On a gripper's handle, the right-hand grip with its valve can be set to three angles, 20° apart. You're designing the plate that joins this grip to the arm's end.

Datum is the axis of the M8 bolt that holds the joint. The arm's end is a 12 mm thick tongue with a ring of 18 radial face teeth, 13 mm inside and 21 mm outside diameter, with 90° flanks. Their crests are flush with the tongue's face, and one gap lies along the arm's length. The bolt clamps the plate against it, with a locknut beyond the tongue; its head is on the plate's other side. In the middle setting the plate's long axis stands at 51° to the arm's square, its top leaning toward the arm.

Two M5 screws arrive from the grip's side, both 5 mm to the front of the bolt, one 13 mm above and one 29 mm below. They reach 5 mm into the plate. The hand can put 21 N m on the joint. Outline up to 48 x 56 mm. 60 a year.

The angle must not depend on friction, so the plate carries a matching ring of 18 teeth. Bolted at 20 N m, the M8 pulls about 12.5 kN; on 45° flanks at 8.5 mm mean radius that holds 106 N m against the 21 N m asked. The teeth are turned by half a pitch, 10°, beyond the 51°, so that crests meet gaps in the middle setting.

I start from a laser-cut S235 blank, 28 x 56 x 8 mm, and mill 2 mm off the face all round the ring. With the teeth meshed 1 mm deep, the rest stands 1 mm clear of the tongue, so only teeth touch. That leaves 6 mm of plate, and the M5 screws end 1 mm short of its face.

The M8 hole is tapped too, so the bolt stays in the plate while the nut is loosened to change the angle. The plate is powder coated, but its teeth are left bare.

The model, in CadQuery:

```python
"""Valve plate. The origin is the middle of its front edge, level with the teeth's crests; x runs back, y up and z toward the grip. The bolt's axis is at (11, 8)."""

import math
import cadquery as cq

M5 = (5, 0.8)
M8 = (8, 1.25)
droop = 9
head_tilt = 42
teeth = 18
teeth_ring = (21, 13)
teeth_crest = 0.5
teeth_relief = 2
teeth_slope = math.tan(math.radians(90 / teeth))
tooth_roots = [(r, teeth_crest + r * teeth_slope) for r in (teeth_ring[1] / 2 - 1, teeth_ring[0] / 2 + 1)]  # (radius, depth) at both ends of a gap
plate_phase = droop + head_tilt + 180 / teeth
valve_h = 56
valve_plate_t = 8
spacer_d = 28
valve_pivot = (11, 8)
valve_screws = [(6, -21), (6, 21)]


def ring(outside, inside, length):
    return cq.Workplane("XY").circle(outside / 2).circle(inside / 2).extrude(length)


def tooth_gaps(phase):
    """The gaps of a ring of face teeth in the underside of a piece. Their flanks meet at the ring's centre, so that two rings mesh all along."""
    ends = [
        cq.Wire.makePolygon(
            [cq.Vector(r, 0, root), cq.Vector(r, -root - 0.1, -0.1), cq.Vector(r, root + 0.1, -0.1)],
            close=True,
        )
        for r, root in tooth_roots
    ]
    gap = cq.Workplane(obj=cq.Solid.makeLoft(ends, True))
    return [gap.rotate((0, 0, 0), (0, 0, 1), phase + k * 360 / teeth) for k in range(teeth)]


# Only the teeth touch the tongue; the rest of the face stands 1 clear of it
part = (
    cq.Workplane("XY", origin=(0, 0, teeth_relief))
    .box(spacer_d, valve_h, valve_plate_t - teeth_relief, centered=(False, True, False))
    .edges("|Z")
    .fillet(1)
)
part = part.union(ring(*teeth_ring, teeth_relief).translate((*valve_pivot, 0)))
for gap in tooth_gaps(plate_phase):
    part = part.cut(gap.translate((*valve_pivot, 0)))

part = part.faces(">Z").workplane(origin=(0, 0, 0)).pushPoints([valve_pivot]).hole(M8[0])
part = part.faces(">Z").workplane(origin=(0, 0, 0)).pushPoints(valve_screws).hole(M5[0])

result = part
```
